This is the fixed half of a drone's lift motor, which spins a propeller at up to 6,000 rpm; 1,200 are needed a year. Heights count from its mounting face, which four M4 screws on a 40 mm circle hold from below. It carries a stator with a 30 mm bore from 14 to 29 mm, whose coils hang 3 mm lower, and two 10 x 22 x 6 mm bearings starting at 5 and 24 mm. The lower bearing takes 118 N of upward pull; the upper must float on a wave washer that needs 1.2 mm. The turning bell is 74 mm across and begins at 13.5 mm. Torque reaches 3 N m. Cooling air has to enter from below, and three 4 mm leads from one side. On that side the mount under the part, 50 mm wide, reaches 32 mm from the axis; elsewhere it ends at 25 mm. Spray and rinsing water get in and must run out.

Bearings, stator and bell must share one axis, so the part is turned from 6061-T6, then drilled and milled. A central boss holds both bearings inside and the bonded stator outside. The bond covers 1,400 mm², so 3 N m loads it with only 0.14 MPa.

The lower bearing is pressed into a 21.99 mm seat from below, against a shoulder that takes the propeller's pull. The upper seat is 22.02 mm, so that bearing slides on its wave washer. A 34 mm step sets the stator's height.

The floor is 6 mm thick, which gives the M4 threads one and a half diameters. A 2 mm rim rises to 13 mm and leaves the bell a 0.5 mm gap, too narrow for most debris. Eight 9 mm holes on a 60 mm circle let air in and water out, and a 14 mm notch in the rim admits the leads. The holes stand 30 degrees apart and leave out the leads' side, where the mount would cover them.

The model, in CadQuery:

```python
"""Motor base."""

from math import cos, radians, sin
import cadquery as cq

LEAD_IN = 0.5
MOTOR_D = 74
MOTOR_PCD = 40
BASE_T, BASE_RIM_H, BASE_RIM_WALL, BASE_BOSS_H, BASE_STEP_D = 6, 13, 2, 30, 34
BEARING_D = 22
BEARING_W = 6
BEARING_Z = (5, 24)
BEARING_SEAT = BEARING_D - 0.01
FLOATING_SEAT = BEARING_D + 0.02
WAVE_ROOM = 1.2
DRAIN_D, DRAIN_PCD, DRAIN_COUNT, DRAIN_STEP, LEAD_NOTCH_W = 9, 60, 8, 30, 14  # air comes in by the drains
STATOR_BORE = 30
STATOR_Z = 14


def polar(r, angle):
    return r * cos(radians(angle)), r * sin(radians(angle))


def turned(*profile):
    """A solid of revolution about z, from (radius, z) corners."""
    return cq.Workplane("XZ").polyline(profile).close().revolve(360, (0, 0, 0), (0, 1, 0))


MOTOR_SCREWS = [polar(MOTOR_PCD / 2, 45 + 90 * n) for n in range(4)]
BASE_PROFILE = (
    (BEARING_D / 2 + LEAD_IN, 0), (MOTOR_D / 2 - 2, 0), (MOTOR_D / 2, 2), (MOTOR_D / 2, BASE_RIM_H), (MOTOR_D / 2 - BASE_RIM_WALL, BASE_RIM_H), (MOTOR_D / 2 - BASE_RIM_WALL, BASE_T),
    (BASE_STEP_D / 2, BASE_T), (BASE_STEP_D / 2, STATOR_Z), (STATOR_BORE / 2 - 0.02, STATOR_Z), (STATOR_BORE / 2 - 0.02, BASE_BOSS_H - LEAD_IN), (STATOR_BORE / 2 - LEAD_IN, BASE_BOSS_H),
    (BEARING_D / 2 + LEAD_IN, BASE_BOSS_H), (FLOATING_SEAT / 2, BASE_BOSS_H - LEAD_IN), (FLOATING_SEAT / 2, BEARING_Z[1] - WAVE_ROOM),
    (BEARING_D / 2 - 1.5, BEARING_Z[1] - WAVE_ROOM), (BEARING_D / 2 - 1.5, BEARING_Z[0] + BEARING_W), (BEARING_SEAT / 2, BEARING_Z[0] + BEARING_W), (BEARING_SEAT / 2, LEAD_IN),
)
DRAINS = [polar(DRAIN_PCD / 2, DRAIN_STEP * (n - (DRAIN_COUNT - 1) / 2)) for n in range(DRAIN_COUNT)]

screw_holes = cq.Workplane("XY").pushPoints(MOTOR_SCREWS).circle(2).extrude(BASE_RIM_H)
drain_holes = cq.Workplane("XY").pushPoints(DRAINS).circle(DRAIN_D / 2).extrude(BASE_RIM_H)
# the phase leads come in here
lead_notch = (
    cq.Workplane("XY", origin=(-MOTOR_D / 2, 0, BASE_T))
    .box(12, LEAD_NOTCH_W, BASE_RIM_H, centered=(True, True, False))
)

base = turned(*BASE_PROFILE).cut(screw_holes).cut(drain_holes).cut(lead_notch)

result = base
```
